- This part carries a camera pod above the electronics of a racing quadcopter.
- Datum: its centre, x forward.
- Below: four 5 mm posts at x = ±21, y = ±9 mm, each taking an M3 screw with a 5.7 mm head from above.
- Sides: two upright plates, 2 mm thick, stand on it. Each has a lug 24 mm wide about x = 0 that hangs 5 mm down. Directly under the plate's shoulders, the lug has a slot 2.05 mm high, with 10 mm of straight length and round ends. That height is for sheet of exactly 2 mm: the slot is cut 0.05 mm higher than the thickness measured on each lot of this part's sheet.
- Spacers 28 mm long (±0.05) hold the side plates apart, and screws pull them in. The deck must end up without play, even if cut 0.05 mm narrow.
- Leads pass up to the camera in front and to the video transmitter behind.
- A crash puts 43 N down at each rear shoulder, near x = -15, y = ±15 mm, and 7 N at each front one, near x = 15.
- 2,000 a year.

The lug's slot is cut 0.05 mm higher than each lot of sheet measures, so the tab makes a push fit. A fixed 2.05 mm would not do, as carbon sheet sold as 2 mm can be 0.1 mm or more off. I use woven carbon, drilled and routed in one set-up so that holes, notches and tabs share one zero.

Each long edge has a 24.05 mm notch for the lug, with a 10 mm tab in its middle. The notch floors are 28.2 mm apart. The side plates spring against them before they reach the 28 mm spacers, and 0.1 mm of squeeze remains with both errors against it. Relief circles of 1 mm radius clear the corners that a cutter would leave round, and 0.3 mm chamfers lead the tabs in.

The larger crash load acts 8.5 mm from a rear post. With 9.9 mm of material beside the hole, that is about 55 MPa, which carbon takes easily. Leads use an arrow-shaped opening in front and a 12 × 8 mm window behind.

The part in CadQuery (millimetres):

```python
"""Deck."""

import cadquery as cq

clearance_d = 3.2
cross_length = 28
upright_pitch_x, upright_pitch_y = 42, 18
squeeze = 0.2
play = 0.05  # a push fit: the notch is this much wider than the lug, and the lug's slot this much higher than the measured sheet
lead_in = 0.3  # on the corners of the tabs and notches, and along the top of each tab's tip
relief_r = 1  # lets a square corner seat where the cutter leaves a round one
deck_t = 2
deck_length, deck_end_w, deck_side_length, deck_corner_r = 50, 20, 34, 3
deck_tab_w = 10
wire_window_x, wire_window_w, wire_window_r = -8, 8, 1.5
wire_window_length = 12
arrow_tip_x, arrow_r = 21, 1.2  # the opening for the camera's lead
arrow_back_x, arrow_w = 12, 14
side_t = 2
lug_w = 24
seat_w = cross_length + squeeze
inside_w = cross_length + squeeze / 2  # between the side plates, taken as flat and midway between the spacers' ends and the notch floors
pod_w = inside_w + 2 * side_t
uprights = [(sx * upright_pitch_x / 2, sy * upright_pitch_y / 2) for sx in (1, -1) for sy in (1, -1)]

notch_w = lug_w + play
front = [(deck_side_length / 2, -pod_w / 2), (deck_length / 2, -deck_end_w / 2), (deck_length / 2, deck_end_w / 2), (deck_side_length / 2, pod_w / 2)]

# a notch for each side plate's lug, with a tab in its middle
tab_x, notch_x, floor_y = deck_tab_w / 2, notch_w / 2, seat_w / 2
notches = (
    cq.Workplane("XY")
    .moveTo(tab_x, pod_w / 2 + side_t)
    .lineTo(tab_x, floor_y)
    .threePointArc((tab_x + relief_r, floor_y - relief_r), (tab_x + 2 * relief_r, floor_y))
    .lineTo(notch_x - 2 * relief_r, floor_y)
    .threePointArc((notch_x - relief_r, floor_y - relief_r), (notch_x, floor_y))
    .lineTo(notch_x, pod_w / 2 + side_t)
    .close()
    .extrude(deck_t)
    .mirror("YZ", union=True)
    .mirror("XZ", union=True)
)

deck = (
    cq.Workplane("XY")
    .polyline(front + [(-x, -y) for x, y in front])
    .close()
    .extrude(deck_t)
    .edges("|Z")
    .fillet(deck_corner_r)
    .cut(notches)
)

# the corners of the tabs and notches, then the top of each tab's tip
deck = (
    deck.edges("|Z")
    .filter(lambda e: abs(e.Center().x) < notch_x + 0.01 and abs(e.Center().y) > pod_w / 2 - 0.01)
    .chamfer(lead_in)
)
deck = (
    deck.faces(">Z")
    .edges("|X")
    .filter(lambda e: abs(e.Center().x) < 0.01)
    .chamfer(lead_in)
)

arrow = (
    cq.Workplane("XY")
    .polyline([(arrow_tip_x, 0), (arrow_back_x, arrow_w / 2), (arrow_back_x, -arrow_w / 2)])
    .close()
    .extrude(deck_t)
    .edges("|Z")
    .fillet(arrow_r)
)
wire_window = (
    cq.Workplane("XY")
    .center(wire_window_x, 0)
    .rect(wire_window_length, wire_window_w)
    .extrude(deck_t)
    .edges("|Z")
    .fillet(wire_window_r)
)

result = (
    deck.cut(arrow)
    .cut(wire_window)
    .faces(">Z")
    .workplane(origin=(0, 0, 0))
    .pushPoints(uprights)
    .hole(clearance_d)
)
```
